Design the barrel that holds motor and gears in line in a rotary robot joint. z runs from its rear face toward the output.

- Rear bearing bracket: 52.47 mm, stops at z 7.2; four M2 countersunk screws at z 5, every 90° from 0°.
- Stator: 50 mm, ends at z 19.5. A 2 x 6 mm pin at radius 25.2, 60°, starting at z 3.8, clocks it.
- Coils: 44.5 mm across, to z 22; keep 1 mm clear.
- Aluminium partition: 44.02 mm, z 23 to 26.5.
- Ring gear, from the front: 41.2 mm neck, 43.04 mm seat from z 31.2. Three 2 x 6 mm pins at radius 21.9, every 120° from 0°, starting at z 32.5, help carry its 26 N m peak reaction.
- Front ring: meets the barrel at z 36.5; six M2 screws on 51 mm, from 0°.

Up to 48 W leaves through the front. Outside limit 62 mm. 1,000 a year.

The barrel must align two bearing carriers, carry heat and hold 26 N m. Aluminium 7075 tube, turned, does all three.

The rear bores step down: 52.5, 49.94, 46.5 and 44 mm. Everything on that side enters from one end, and both bearing carriers' seats are bored in one chucking. The stator seat is 0.06 mm tight. Heating by 100 C opens it by 50 x 23e-6 x 100 = 0.115 mm, so the stator slides in.

Each ring gear pin carries 26 / (3 x 0.0219) = 400 N. It bears on 4 mm of length and 1.4 mm of depth here, about 71 MPa, which 7075 takes easily.

The outside is 56 mm, leaving 1.75 mm of wall for the countersunk heads. Six pockets, 12 mm deep, lighten the thick front between the screws. Nine grooves only 0.3 mm deep ring the outside. It is anodised black with the seats masked.

CAD program (CadQuery, mm):

```python
"""Housing: z = 0 at its rear face, where a 12 mm rear cover meets it.

Names ending in _AT are measured from the cover's outer face: take off COVER_L to get z.
"""

from math import cos, radians, sin, tan
import cadquery as cq

BARREL_D = 56
COVER_L = 12
JOINT_AT = 48.5  # the front ring meets the housing at the edge of the last groove
LEAD_IN = 0.3
EDGE = 0.2
LINE_AT, LINE_W, LINE_DEPTH = 14, 0.4, 0.1  # the fine turned line ahead of the cover's seam
GROOVES, GROOVE_AT, GROOVE_PITCH = 9, 22.6, 3.1
GROOVE_BALL, GROOVE_DEPTH = 2.5, 0.3
GROOVE_END = 1.4  # degrees from the line of a radial screw to the centre of a groove's round end
RADIAL_SCREWS, RADIAL_AT, RADIAL_SINK = 4, 17, 0.1
NOTCHES = 6
FRONT_SCREW_PCD = 51
M2, M2_5, M3 = 2, 2.5, 3
PITCH = {M2: 0.4, M2_5: 0.45, M3: 0.5}
CLEARANCE = {M2: 2.3, M2_5: 2.8}
COUNTERSUNK_HEAD = 4.48
DRILL_POINT = 140
BRACKET_D = 52.5
BRACKET_RIM_AT = 19.2  # on a shoulder of the housing, 0.3 short of the stator core
STATOR_D = 50
STACK_AT = 19.5
STACK_L = 12
COIL_BUILD = 2.5
STATOR_SHRINK = 0.06  # coated with thermal epoxy, it slides down its key into the housing at 120 C
STATOR_KEY_R, STATOR_KEY_ANGLE, STATOR_KEY_DEPTH = 25.2, 60, 2.6  # behind a tooth
WINDING_GAP, WINDING_ROOM_D = 1, 46.5  # the coils stay 1 from housing, bracket and partition
PARTITION_AT = STACK_AT + STACK_L + COIL_BUILD + WINDING_GAP  # the back of its web
PARTITION_D = 44
PARTITION_RIM = 3.5
RING_D = 43
RING_SEAT_AT = 43.2
RING_ROOM_D = 41.5
KEYS = 3
KEY_D = 2
KEY_L = 6
KEY_AT = 44.5
KEY_R = 21.9
POCKET_R, POCKET_W, POCKET_ARC, POCKET_DEPTH = 24.6, 3.4, 34, 12  # lightening pockets between the housing's screws
FRONT_THREAD = 5.4


def polar(radius, angle):
    return radius * cos(radians(angle)), radius * sin(radians(angle))


def contours(outside, bore):
    """Outside and bore of a turned piece as (diameter, z), with the chamfers cut in."""
    loop = outside + bore[::-1]
    cut = []
    for i, (d, z, *chamfer) in enumerate(loop):
        corner = cq.Vector(d / 2, z)
        ways = [(cq.Vector(n[0] / 2, n[1]) - corner).normalized() for n in (loop[i - 1], loop[(i + 1) % len(loop)])]
        ends = [corner + way * chamfer[0] for way in ways] if chamfer else [corner]
        cut.append([(round(2 * end.x, 4), round(end.y, 4)) for end in ends])
    return sum(cut[: len(outside)], []), sum(cut[len(outside):], [])[::-1]


def half_section(outside, bore):
    """The sketch that is revolved about Z to give a turned piece."""
    outside, bore = contours(outside, bore)
    return cq.Workplane("XZ").polyline([(d / 2, z) for d, z in outside + bore[::-1]]).close()


def tapped_hole(d, depth):
    """A blind thread along Z from 0, with the tap drill's run-on and point."""
    core, drilled = d - PITCH[d], depth + 2 * PITCH[d]
    point = core / 2 / tan(radians(DRILL_POINT / 2))
    section = half_section([(d, 0), (d, depth), (core, depth), (core, drilled), (0, drilled + point)], [(0, 0)])
    return section.revolve(360, (0, 0, 0), (0, 1, 0))


def ring_of(tool, radius, count, z):
    """Copies of a tool, evenly spaced and turned about Z at height z."""
    return (
        cq.Workplane("XY", origin=(0, 0, z))
        .polarArray(radius, 0, 360, count)
        .eachpoint(lambda loc: tool.val().moved(loc), True)
    )


HOUSING_L = JOINT_AT - COVER_L
STATOR_SEAT_D = STATOR_D - STATOR_SHRINK
PARTITION_END = PARTITION_AT + PARTITION_RIM
LINE_FROM = LINE_AT - LINE_W / 2 - COVER_L
HOUSING = (
    [(BARREL_D, 0, EDGE), (BARREL_D, HOUSING_L)],
    [(BRACKET_D, 0, LEAD_IN), (BRACKET_D, BRACKET_RIM_AT - COVER_L),
     (STATOR_SEAT_D, BRACKET_RIM_AT - COVER_L, LEAD_IN), (STATOR_SEAT_D, STACK_AT + STACK_L - COVER_L),
     (WINDING_ROOM_D, STACK_AT + STACK_L - COVER_L), (WINDING_ROOM_D, PARTITION_AT - COVER_L),
     (PARTITION_D, PARTITION_AT - COVER_L, LEAD_IN), (PARTITION_D, PARTITION_END - COVER_L),
     (RING_ROOM_D, PARTITION_END - COVER_L), (RING_ROOM_D, RING_SEAT_AT - COVER_L),
     (RING_D, RING_SEAT_AT - COVER_L), (RING_D, HOUSING_L, LEAD_IN)])
STATOR_KEY_AT = BRACKET_RIM_AT + STATOR_KEY_DEPTH - KEY_L
GROOVE_PATH_R = BARREL_D / 2 - GROOVE_DEPTH + GROOVE_BALL / 2


def groove_cutter():
    """One round-ended arc of a groove, between the lines of two radial screws."""
    arc = 360 / RADIAL_SCREWS - 2 * GROOVE_END
    cutter = (
        cq.Workplane("XZ")
        .moveTo(GROOVE_PATH_R, 0)
        .circle(GROOVE_BALL / 2)
        .revolve(arc, (0, 0, 0), (0, 1, 0))
        .rotate((0, 0, 0), (0, 0, 1), GROOVE_END)
    )
    for angle, way in ((GROOVE_END, -90), (GROOVE_END + arc, 90)):
        end = cq.Plane(
            origin=(*polar(GROOVE_PATH_R, angle), 0),
            xDir=(*polar(1, angle), 0),
            normal=(*polar(1, angle + way), 0),
        )
        cutter = cutter.union(cq.Workplane(end).sphere(GROOVE_BALL / 2, angle1=0))
    return cutter


def housing_pocket():
    start = (360 / NOTCHES - POCKET_ARC) / 2
    middle, end = start + POCKET_ARC / 2, start + POCKET_ARC
    inner, outer = POCKET_R - POCKET_W / 2, POCKET_R + POCKET_W / 2
    return (
        cq.Workplane("XY")
        .moveTo(*polar(outer, start))
        .threePointArc(polar(outer, middle), polar(outer, end))
        .tangentArcPoint(polar(inner, end), relative=False)
        .threePointArc(polar(inner, middle), polar(inner, start))
        .tangentArcPoint(polar(outer, start), relative=False)
        .close()
        .extrude(-POCKET_DEPTH)
    )


groove, pocket = groove_cutter(), housing_pocket()
thread = tapped_hole(M2, FRONT_THREAD).rotate((0, 0, 0), (1, 0, 0), 180)

housing = half_section(*HOUSING).revolve(360, (0, 0, 0), (0, 1, 0))
housing = housing.cut(
    cq.Workplane("XY", origin=(0, 0, LINE_FROM))
    .circle(BARREL_D / 2 + 1)
    .circle(BARREL_D / 2 - LINE_DEPTH)
    .extrude(LINE_W)
)
for i in range(GROOVES):
    housing = housing.cut(ring_of(groove, 0, RADIAL_SCREWS, GROOVE_AT - COVER_L + i * GROOVE_PITCH))
for i in range(RADIAL_SCREWS):
    angle = i * 360 / RADIAL_SCREWS
    seat = cq.Plane(
        origin=(*polar(BARREL_D / 2, angle), RADIAL_AT - COVER_L),
        xDir=(0, 0, -1),
        normal=(*polar(1, angle), 0),
    )
    housing = housing.copyWorkplane(cq.Workplane(seat)).cskHole(
        CLEARANCE[M2], COUNTERSUNK_HEAD + 2 * RADIAL_SINK, 90, depth=BARREL_D - BRACKET_D
    )
housing = housing.cut(ring_of(thread, FRONT_SCREW_PCD / 2, NOTCHES, HOUSING_L))
housing = housing.cut(ring_of(pocket, 0, NOTCHES, HOUSING_L))
housing = housing.cut(
    cq.Workplane("XY", origin=(0, 0, KEY_AT - COVER_L))
    .polarArray(KEY_R, 0, 360, KEYS)
    .circle(KEY_D / 2)
    .extrude(KEY_L)
)
housing = housing.cut(
    cq.Workplane("XY", origin=(*polar(STATOR_KEY_R, STATOR_KEY_ANGLE), STATOR_KEY_AT - COVER_L))
    .circle(KEY_D / 2)
    .extrude(KEY_L)
)

result = housing
```
